Background: a crane column turns on a vertical shaft in a welded steel casing. This piece holds the shaft's upper plain bearing in the casing's deck.

Heights are from the deck's underside; the deck is 12 mm thick.

- Bronze bush, pressed in: 250 bore, 270 outside, 80 mm long, from -65 to +15 mm. It must not creep down.
- Rotary seal above it: 250 x 270 x 15 mm.
- A flange of the shaft turns at +55 mm.
- The shaft carries a pinion of 240 mm diameter and is lowered in from above.
- The casing's side walls are 310 mm apart, with the shaft midway.
- Radial load up to 140 kN, either way.
- Grease goes in from the front, through an M8 x 1 nipple above the deck.
- Five a year.

A 270 mm bush between walls 310 mm apart leaves little choice for the outside. I take 300 mm: a 15 mm wall, and 5 mm free on each side. The boss is turned from thick S355 tube and welded into the deck. The bore is ground after that, since the weld would pull a finished one out of round.

It is 115 mm long, from -70 to +45 mm, so the shaft's flange clears it by 10 mm. At the bottom a lip 5 mm high stops the bush. Its 258 mm opening still lets the 240 mm pinion through.

Bush and seal leave a gap of 14 mm between them. The grease hole enters there, at +22 mm, above the deck. Under 140 kN the bush carries 140,000 / (250 x 80) = 7 MPa.

CAD program (FreeCAD, mm):

```python
"""Upper boss. z = 0 is its lower end, 70 mm below the deck's underside; the front is toward -y.

The heights in UPPER_BOSS and SLEW_NIPPLE_Z count from the road, 880 mm below the deck's underside.
"""

import FreeCAD as App
import Part
from FreeCAD import Vector

GREASE_THREAD = 8
UPPER_BOSS = (300, 810, 925)
UPPER_BUSH = (250, 270, 80)
BUSH_SHOULDER = 5
SLEW_NIPPLE_Z = 902


def half_section(*corners):
    """Half the section of a round piece about z: corners (radius, z)."""
    points = [Vector(r, 0, z) for r, z in corners]
    return Part.Face(Part.makePolygon(points + points[:1]))


def upper_boss_section():
    """Half of it; the bush stands on the shoulder in its lower end."""
    a, b, lip, length = UPPER_BUSH[1] / 2, UPPER_BOSS[0] / 2, UPPER_BUSH[0] / 2 + 4, UPPER_BOSS[2] - UPPER_BOSS[1]
    return half_section((lip, 1), (lip + 1, 0), (b - 1, 0), (b, 1), (b, length - 1), (b - 1, length), (a + 1, length), (a, length - 1), (a, BUSH_SHOULDER), (lip, BUSH_SHOULDER))


boss = upper_boss_section().revolve(Vector(0, 0, 0), Vector(0, 0, 1), 360)
boss = boss.cut(Part.makeCylinder(GREASE_THREAD / 2, UPPER_BOSS[0], Vector(0, 0, SLEW_NIPPLE_Z - UPPER_BOSS[1]), Vector(0, -1, 0)))

result = boss
Part.show(result)
```
